One side of a robot's hand swings on this hollow stub, and a gear shaft runs through its middle. Distances are from the wrist centre along the bend axis.

- The hand's wall has a 55 mm bore from 68 to 76 mm, with three M6 threads on a 72 mm circle. The stub goes in from outside.
- The neck's ball bearing, 55 mm bore and 13 mm wide, lies from 53 to 66 mm.
- The gear shaft runs in two bearings, 20 × 37 × 9 mm, from 36 to 45 mm and from 67 to 76 mm.
- The outer gear's hub is 32 mm across and reaches back to 76 mm; its teeth start at 83.6 mm.
- Up to 11 kN across the stub at the neck's bearing.
- Runs in grease.
- One per arm, 60 arms a year.

Because the stub enters from outside, its diameters must fall toward the wrist centre: an 88 mm flange, then 54.99 mm through the wall and the neck's bearing, then a 44 mm nose that holds the inner shaft bearing.

The flange is 7 mm thick. It ends at 83 mm, which leaves 0.6 mm to the outer gear's teeth. The gear's 32 mm hub runs inside the 37 mm bore.

Both shaft bearings sit in light press seats of 36.985 mm. Between them the bore narrows to 33 mm, so each outer ring has a shoulder to stop on.

The hollow section is strong enough: 11,000 N × 16.5 mm / 12,990 mm³ = 14 MPa at the flange. C45 needs no hardening for that.

It is turned and drilled, and the outside bearing seat is ground, since the neck's bearing slides on with only 0.01 mm of play.

The part in CadQuery (millimetres):

```python
"""Trunnion. Carries the hand's near side and the cross shaft; z is the distance from the wrist centre."""

import cadquery as cq

CLEAR = {3: 3.4, 4: 4.5, 5: 5.5, 6: 6.6, 8: 9, 10: 11, 12: 13.5, 16: 17.5, 20: 22, 24: 26}
LIGHT_FIT = 0.015
B6911 = (55, 80, 13)
B6904 = (20, 37, 9)
NECK_Y = (66, 64)
T_MITRE = (2, 25, 11, 19.08, 32, 18, 36)
SIDE_POCKET_Y = 76
SPUR_MODULE = 2
SPUR_TEETH = (32, 80)
UPRIGHT_Y = SPUR_MODULE * sum(SPUR_TEETH) / 2
TRUNNION_FLANGE = (88, 7)
TRUNNION_SCREWS = (6, 3, 72, 90)  # thread, count, pitch circle, start angle

CROSS_Z = (T_MITRE[6], UPRIGHT_Y - T_MITRE[6])  # the backs of the cross shaft's two mitre gears

top = SIDE_POCKET_Y + TRUNNION_FLANGE[1]
shoulder = NECK_Y[0] - B6911[2] - 4
neck_r = 44 / 2
seat_r = (B6911[0] - 0.01) / 2
flange_r = TRUNNION_FLANGE[0] / 2
pocket_r = (B6904[1] - LIGHT_FIT) / 2
bore_r = 33 / 2
pocket_z = (CROSS_Z[0] + B6904[2], CROSS_Z[1] - B6904[2])

# The inner corners of the steps stay sharp; every other rim is chamfered
roots = [(neck_r, shoulder), (seat_r, SIDE_POCKET_Y), (pocket_r, pocket_z[0]), (pocket_r, pocket_z[1])]


def is_rim(edge):
    return not any(abs(edge.radius() - r) < 0.01 and abs(edge.Center().z - z) < 0.01 for r, z in roots)


trunnion = (
    cq.Workplane("XZ")
    .polyline([
        (neck_r, CROSS_Z[0]), (neck_r, shoulder),
        (seat_r, shoulder), (seat_r, SIDE_POCKET_Y),
        (flange_r, SIDE_POCKET_Y), (flange_r, top),
        (pocket_r, top), (pocket_r, pocket_z[1]),
        (bore_r, pocket_z[1]), (bore_r, pocket_z[0]),
        (pocket_r, pocket_z[0]), (pocket_r, CROSS_Z[0]),
    ])
    .close()
    .revolve(360, (0, 0, 0), (0, 1, 0))
    .edges("%CIRCLE")
    .filter(is_rim)
    .chamfer(0.5)
)

thread, count, pitch_circle, start = TRUNNION_SCREWS
trunnion = (
    trunnion.copyWorkplane(cq.Workplane("XY", origin=(0, 0, top)))
    .polarArray(pitch_circle / 2, start, 360, count)
    .hole(CLEAR[thread], TRUNNION_FLANGE[1])
)

result = trunnion
```
